Forty a year: the driven axle of a small rover wheel. Take the inner face of the inner bearing as zero and measure outward.

Two 608 bearings (8 x 22 x 7 mm) carry it, at 0 to 7 mm and 14 to 21 mm. A pinion with 19 teeth, module 0.8, runs between them on a shaft 26 mm away, its teeth from 8 to 13.5 mm. The greased gear room is 40 mm across.

The wheel hub sits from 23.3 to 35 mm, with an 8 mm bore and a keyway 2 mm wide and 1 mm deep. A spacer ring fills the gap to the bearing. The hub must be held endwise from outside, and come off with a hex key.

The wheel turns at 14.5 rpm and takes 3.2 N·m at most. A sideways push of 80 N can act on the tyre, 80 mm from the axis.

With only 7 mm between the bearings, a separate gear would have no room for its own hub and key. I make axle and gear in one piece from 42CrMo4, bought at 30 HRC so that it needs no hardening afterwards.

The centre distance settles the teeth: 2 × 26/0.8 - 19 = 46. They are 38.4 mm over the tips and 5.5 mm wide. At 3.2 N·m a tooth carries 3.2/0.0184 = 174 N, about 100 MPa at its root.

A shoulder 11.5 mm across runs between the bearings with 0.2 mm of play. The journals are 7.98 mm. The side push bends the axle with 80 × 0.08 = 6.4 N·m: 128 MPa at the outer bearing and about 155 MPa where the key seat begins.

A milled seat takes a 2 x 2 x 10 mm key. The axle ends 0.4 mm inside the hub, so a washer under an M3 screw presses on the hub. Six 7 mm holes lighten the web.

It is turned first, then the teeth are hobbed.

The part in FreeCAD (millimetres):

```python
"""Axle gear. Axle and gear in one piece, of 42CrMo4 as sold at 30 HRC.
z points outward along the axle; the inner face of the inner bearing is at z = 1, so each z here is 1 mm more than in the brief."""

import math
import FreeCAD as App
import Part
from FreeCAD import Vector

PITCH = {3: 0.5, 4: 0.7, 5: 0.8}
WHEEL_BEARING = (8, 22, 7, 12.5)  # 608: bore, outside, width, inner ring
KEY_B = 2
KEY_L = 10
KEY_SHAFT_DEPTH = 1.2
SLIP = 0.02  # taken off a journal or pilot
LEAD_IN = 0.4
MOTOR_SHAFT_L = 21
MOTOR_FLAT_L = 12
MODULE = 0.8
GEAR_TEETH = 46
BACKLASH = 0.06
TEETH_FROM, TEETH_TO = MOTOR_SHAFT_L - MOTOR_FLAT_L, 14.5
CASE_FLOOR, CASE_TOP = 8, 16.5
GEAR_HOLES, GEAR_HOLE_D, GEAR_HOLE_R = 6, 7, 10.5  # save weight
COVER_PILOT = 1.5
OUTER_BEARING_Z = CASE_TOP - COVER_PILOT
COVER_SEAT = OUTER_BEARING_Z + WHEEL_BEARING[2]
AXLE_D, AXLE_SHOULDER_D, AXLE_START, AXLE_PLAY = WHEEL_BEARING[0], 11.5, 1.5, 0.2
RING_L = 2.3
HUB_WEB_Z = COVER_SEAT + RING_L
HUB_BOSS_Z = 36
AXLE_END, AXLE_THREAD = HUB_BOSS_Z - 0.4, 9
KEY_Z = HUB_WEB_Z + 0.3 + KEY_L / 2


def blind_hole(d, depth):
    return Part.makeCylinder(d / 2, depth, Vector(0, 0, -depth))


def drill_depth(d, thread):
    return thread + 3 * PITCH[d]


def tapped_hole(d, thread):
    return blind_hole(d, thread).fuse(blind_hole(d - PITCH[d], drill_depth(d, thread)))


def polar(r, a):
    return Vector(r * math.cos(a), r * math.sin(a), 0)


def gear_outline(teeth):
    """Involute teeth of 20 degrees, the first on +x."""
    pitch_r = MODULE * teeth / 2
    base_r, root_r, tip_r = pitch_r * math.cos(math.radians(20)), pitch_r - 1.25 * MODULE, pitch_r + MODULE
    foot_r = max(base_r, root_r)

    def involute(r):
        a = math.acos(min(base_r / r, 1))
        return math.tan(a) - a

    def flank(r, side, turn):
        a = turn + side * ((math.pi * MODULE / 2 - BACKLASH) / (2 * pitch_r) + involute(pitch_r) - involute(r))
        return polar(r, a)

    edges = []
    for k in range(teeth):
        turn, after = 2 * math.pi * k / teeth, 2 * math.pi * (k + 1) / teeth
        if foot_r > root_r:
            edges.append(Part.LineSegment(flank(root_r, -1, turn), flank(foot_r, -1, turn)).toShape())
        edges.append(Part.Arc(*(flank(r, -1, turn) for r in (foot_r, pitch_r, tip_r))).toShape())
        edges.append(Part.Arc(flank(tip_r, -1, turn), polar(tip_r, turn), flank(tip_r, 1, turn)).toShape())
        edges.append(Part.Arc(*(flank(r, 1, turn) for r in (tip_r, pitch_r, foot_r))).toShape())
        if foot_r > root_r:
            edges.append(Part.LineSegment(flank(foot_r, 1, turn), flank(root_r, 1, turn)).toShape())
        edges.append(
            Part.Arc(flank(root_r, 1, turn), polar(root_r, (turn + after) / 2), flank(root_r, -1, after)).toShape()
        )
    return Part.Face(Part.Wire(edges))


def key_slot():
    x, y, z = AXLE_D / 2, KEY_B / 2, (KEY_L - KEY_B) / 2
    low, high = KEY_Z - z, KEY_Z + z
    outline = Part.Wire([
        Part.LineSegment(Vector(x, -y, low), Vector(x, -y, high)).toShape(),
        Part.Arc(Vector(x, -y, high), Vector(x, 0, high + y), Vector(x, y, high)).toShape(),
        Part.LineSegment(Vector(x, y, high), Vector(x, y, low)).toShape(),
        Part.Arc(Vector(x, y, low), Vector(x, 0, low - y), Vector(x, -y, low)).toShape(),
    ])
    return Part.Face(outline).extrude(Vector(-KEY_SHAFT_DEPTH, 0, 0))


journal = AXLE_D - SLIP
axle = Part.makeCylinder(journal / 2, AXLE_END - AXLE_START, Vector(0, 0, AXLE_START))
axle = axle.makeChamfer(LEAD_IN, [e for e in axle.Edges if isinstance(e.Curve, Part.Circle)])

shoulder_z = CASE_FLOOR + AXLE_PLAY
shoulder = Part.makeCylinder(AXLE_SHOULDER_D / 2, OUTER_BEARING_Z - shoulder_z, Vector(0, 0, shoulder_z))
gear = gear_outline(GEAR_TEETH).extrude(Vector(0, 0, TEETH_TO - TEETH_FROM))
gear.translate(Vector(0, 0, TEETH_FROM))
axle = axle.multiFuse([shoulder, gear]).removeSplitter()

for k in range(GEAR_HOLES):
    centre = polar(GEAR_HOLE_R, 2 * math.pi * k / GEAR_HOLES) + Vector(0, 0, TEETH_FROM - 1)
    axle = axle.cut(Part.makeCylinder(GEAR_HOLE_D / 2, TEETH_TO - TEETH_FROM + 2, centre))
axle = axle.cut(key_slot())
axle = axle.cut(tapped_hole(3, AXLE_THREAD).translated(Vector(0, 0, AXLE_END)))

result = axle
Part.show(result)
```
